Background: a robot pet's washable skin has separate furs for head and body. The head moves, and the join must neither pull on it nor show.

Requirements:
- Join the two furs all round. The neck seam crosses the body's axis at x = 27 mm (x runs rearward), and its top leans back by 22°.
- The body fur's edge has an outside radius of 40.5 mm about that axis. The head fur's edge overlaps it, with an inside radius of 41.7 mm.
- The head turns about a point on the axis at x = 22 mm, by 25° up and down and 40° of twist each way, both together.
- There is free space under the head's fur, ahead of the seam.
- It is washed with the fur, and sewn by machine.
- One per pet, 10,000 pets a year.

First the slack. At the top of the seam a full nod moves the head's edge by about 20.5 mm, and a full twist by 28.5 mm. Together they take it further, since a nod down first lifts the edge to 47 mm from the twist axis. It then goes 19.7 mm forward, 30.2 mm sideways and 5.7 mm down: √(19.7² + 30.2² + 5.7²) = 36.5 mm. About 20° to one side of the top it is 37 mm, the most anywhere.

A flat strip that long would bulge out at rest. So the gusset is a tube folded double, tucked forward under the head's fur. The fold lies 19 mm ahead of the seam, which stores 2 × 19 = 38 mm, with 1 mm to spare. Its outer edge is sewn to the head's fur and its inner edge to the body's, and the 1.2 mm step between them leaves 0.9 mm between the two layers.

The material is a 0.3 mm stretch-knit fabric, heat-set on a ring so that it folds back the same way each time. If the head is forced past its travel, the stretch gives the last few millimetres. The tube follows the seam's 22° lean and narrows toward the fold.

CAD program (CadQuery, mm):

```python
"""Neck gusset."""

import math
import cadquery as cq


def sin(angle): return math.sin(math.radians(angle))


def cos(angle): return math.cos(math.radians(angle))


AXIS_Z = 45  # the twist axis, which is the body's too
BODY_R = 35
FOAM_T = 5
GUSSET_T, GUSSET_TUCK, GUSSET_RISE, GUSSET_FOLD_R = 0.3, 19, 2.5, 38.7  # stretch knit between the furs of head and body, tucked under the ruff
FUR_DEEP = 0.3
FUR_R = BODY_R + FOAM_T + 0.5  # where the outfit presses the pile flat
RUFF_R = FUR_R + 1.5  # the edge of the head's fur
SEAM_X, SEAM_LEAN = 27, 22  # the neck seam: its place on the axis, and how far its top leans back
SEAM = cq.Plane((SEAM_X, 0, AXIS_Z), (cos(SEAM_LEAN), 0, -sin(SEAM_LEAN)), (sin(SEAM_LEAN), 0, cos(SEAM_LEAN)))  # the fur panels' own frame


def between(table, at):
    """A row of the table, read between its lines."""
    a, b = next(((a, b) for a, b in zip(table, table[1:]) if at <= b[0]), table[-2:])
    return [u + (v - u) * (at - a[0]) / (b[0] - a[0]) for u, v in zip(a[1:], b[1:])]


def gusset_ridge(grow, past=0):
    """The room inside the gusset's fold, grown by so much; in the seam's frame."""
    def cone(at_seam, at_fold):
        wires = []
        for x in (past, -GUSSET_TUCK - grow):
            z, radius = between([(-GUSSET_TUCK, GUSSET_RISE, at_fold), (0, 0, at_seam)], x)
            center = SEAM.toLocalCoords(cq.Vector(SEAM_X + x, 0, AXIS_Z + z))
            wires.append(cq.Wire.makeEllipse(radius / cos(SEAM_LEAN), radius, center, cq.Vector(1, 0, 0), cq.Vector(0, 0, 1)))
        return cq.Workplane(obj=cq.Solid.makeLoft(wires, True))

    gap = RUFF_R - FUR_DEEP - GUSSET_T - FUR_R
    return cone(FUR_R + gap + grow, GUSSET_FOLD_R + gap + grow).cut(cone(FUR_R - grow, GUSSET_FOLD_R - grow))


# its outer edge is sewn to the head's fur and its inner one to the body's; drawn out, it gives the slack for both axes
gusset = gusset_ridge(GUSSET_T).cut(gusset_ridge(0, 0.5))

result = gusset
```
